- Joins a drone's leg to the middle of its landing skid.
- Datum: the point where the two axes cross, at right angles. The leg leans sideways, about the skid's own axis.
- The skid is a 14 mm aluminium tube that runs straight through. A 3 mm spring pin, 20 mm long, crosses it at the datum, square to both axes.
- The leg is a 22 x 1 mm aluminium tube. It starts 9 mm from the datum and has a 3.2 mm cross hole, parallel to the skid, 27 mm from the datum.
- Hard landing: 118 N upwards on each skid. If it comes down on one end, the force acts 229 mm from the leg, a moment of 27 N m.
- Wet roofs, gravel and detergent.
- 400 a year.

Two tubes of different size, held inside and out, make a shape that prints easily and would need a complicated mould. At 400 a year I sinter it in PA12, which is tough and does not corrode.

The leg stands between a closed cup, 27 mm outside and 25 mm deep, and a spigot that rises 40 mm inside it. Epoxy fills the gaps, and an M3 cross bolt between flat seats backs the bond. The skid runs through a 42 mm sleeve, bonded and pinned.

Landing on one end is the case that matters. Cup and spigot together have a section modulus of about 1,530 mm3, so 27 N m gives some 18 MPa below the bolt, even without the gussets. The gussets, 8 mm thick, lie in the plane of that bending and lead the load from sleeve to cup. The bolt holes in cup and leg lie on the most strained sides in this landing, so the joint needs a drop test.

The part in build123d (millimetres):

```python
"""Tee. The leg is bonded between a closed cup and a spigot, and bolted across; the skid is bonded and pinned"""

from build123d import *

M3_CLEAR = 3.4
TUBE_WALL = 1
GLUE_GAP = 0.3  # on the diameter, for epoxy round both raw tubes and in the leg's bore
SKID_D = 14
LEG_D = 22
TEE_D, TEE_H, TEE_FLOOR, TEE_SLEEVE_D, TEE_L = 27, 34, 9, 19.5, 42
TEE_GUSSET, TEE_BOLT, TEE_SEAT_D = (8, 21), 27, 8  # a gusset's thickness and height; the cross bolt's place and its seats
TEE_SPIGOT_TOP, TEE_SPIGOT_BORE = 49, 11  # a spigot rises inside the leg
SKID_PIN = (3, 20)  # ISO 8752
UP = (Align.CENTER, Align.CENTER, Align.MIN)
CUT = Mode.SUBTRACT

cup, spigot = (LEG_D + GLUE_GAP) / 2, (LEG_D - GLUE_GAP) / 2 - TUBE_WALL
with BuildPart() as tee:
    Cylinder(TEE_SLEEVE_D / 2, TEE_L, rotation=(90, 0, 0))
    with BuildSketch(Plane.XZ):
        Polygon((0, -3), (TEE_SLEEVE_D / 2 - 1.5, -3), (TEE_D / 2, TEE_FLOOR - 2), (TEE_D / 2, TEE_H - 1), (TEE_D / 2 - 1, TEE_H), (0, TEE_H), align=None)
    revolve(axis=Axis.Z)
    with BuildSketch(Plane.YZ):
        half = [(TEE_L / 2 - 0.5, 0), (TEE_L / 2 - 0.5, TEE_SLEEVE_D / 2 + 1), (TEE_D / 2 - 1, TEE_GUSSET[1])]
        Polygon(*half, *[(-y, z) for y, z in half[::-1]], align=None)
    extrude(amount=TEE_GUSSET[0] / 2, both=True)
    with Locations(Plane((0, 0, TEE_BOLT), z_dir=(0, 1, 0))):
        Cylinder(TEE_SEAT_D / 2, TEE_D + 1)
    with Locations((0, 0, TEE_FLOOR)):
        Cylinder(cup, TEE_H, align=UP, mode=CUT)
    with BuildSketch(Plane.XZ):
        Polygon((0, TEE_FLOOR), (spigot, TEE_FLOOR), (spigot, TEE_SPIGOT_TOP - 1), (spigot - 1, TEE_SPIGOT_TOP), (TEE_SPIGOT_BORE / 2, TEE_SPIGOT_TOP),
                (TEE_SPIGOT_BORE / 2, TEE_FLOOR + 5), (0, TEE_FLOOR + 5), align=None)
    revolve(axis=Axis.Z)
    Cylinder((SKID_D + GLUE_GAP) / 2, 2 * TEE_L, rotation=(90, 0, 0), mode=CUT)
    Cylinder(SKID_PIN[0] / 2, 2 * TEE_D, rotation=(0, 90, 0), mode=CUT)
    with Locations(Plane((0, 0, TEE_BOLT), z_dir=(0, 1, 0))):
        Cylinder(M3_CLEAR / 2, 2 * TEE_D, mode=CUT)

result = tee.part
```
